The tailgate of a steel cargo box is hinged and bolted to two corner posts of 3 mm folded sheet. When the load shifts, the gate's bolt pushes a post outward, and the post alone would bend at its foot. Each post gets a brace inside the box: 8,000 a year.

Measured from the corner where the post's inner face meets the floor:
- The post's face rises vertically. Along the box, its first 17 mm lie over the tube below.
- The floor is 2 mm sheet, with a 40 mm square steel tube beneath it running across the box and ending 37 mm short of the post's face.
- The gate's bolt acts 188 mm up and 53 mm behind that tube, with 1 kN outward.
- Loads are slid in between the braces, so stay within 100 mm of the post.
- Shovels and stones hit it.

A triangular plate standing across the box is stiff in exactly the direction of the push. The inner 60 mm of its foot stand over the cross tube; the post carries the push forward from the bolt to the plate.

The foot is 98 mm wide, just within the 100 mm allowed, and the plate 5 mm thick. The bolt's push makes 1,000 × 188 = 188 N·m there, and 23 MPa if the whole foot is held. But its outer 37 mm rest on the 2 mm floor alone, which gives. The 60 mm over the tube then take nearly all of it: 188,000 / (5 × 60² / 6) = 63 MPa in the plate, and 157 MPa in the tube's 2 mm rear wall right below, which S235 bears with its 235 MPa. A 78 mm foot would be too short: with only 40 mm over the tube, the wall would see 353 MPa and yield. The plate is 178 mm high and narrows to 14 mm at the top, just short of the bolt. The moment shrinks on the way up as well, so above the foot the stress stays below about 70 MPa even if the post gives no help.

At the foot's inner end a 12 mm upright edge replaces a sharp tip, which would burn away in welding. The two free corners have an 8 mm radius, kinder to hands and shovels. It is laser-cut from S235 sheet, welded to floor and post, and coated with the box.

The model, in CadQuery:

```python
"""Gusset. Stands on the floor over the cross tube, and braces the left corner post; turned round, it fits the right one.
Drawn in its place on the vehicle: x runs rearward, y to the right, z up.
The corner of post and floor lies at y = -637.5, z = 852, the tube's rear face at x = 2752."""

import cadquery as cq

DECK_Z = 810
BOX_FLOOR = DECK_Z + 40
BOX_HALF = 636
SKIN_T = 1.5
BOX_TIE_X = (1655, 2732)

y, z, x = -BOX_HALF - SKIN_T, BOX_FLOOR + 2, BOX_TIE_X[1] + 20

result = (
    cq.Workplane("YZ", origin=(x - 5, 0, 0))
    .polyline([(y, z), (y + 98, z), (y + 98, z + 12), (y + 14, 1030), (y, 1030)])
    .close()
    .extrude(5)
    .edges(cq.selectors.NearestToPointSelector((x - 2.5, y + 98, z + 12)))
    .fillet(8)
    .edges(cq.selectors.NearestToPointSelector((x - 2.5, y + 14, 1030)))
    .fillet(8)
)
```
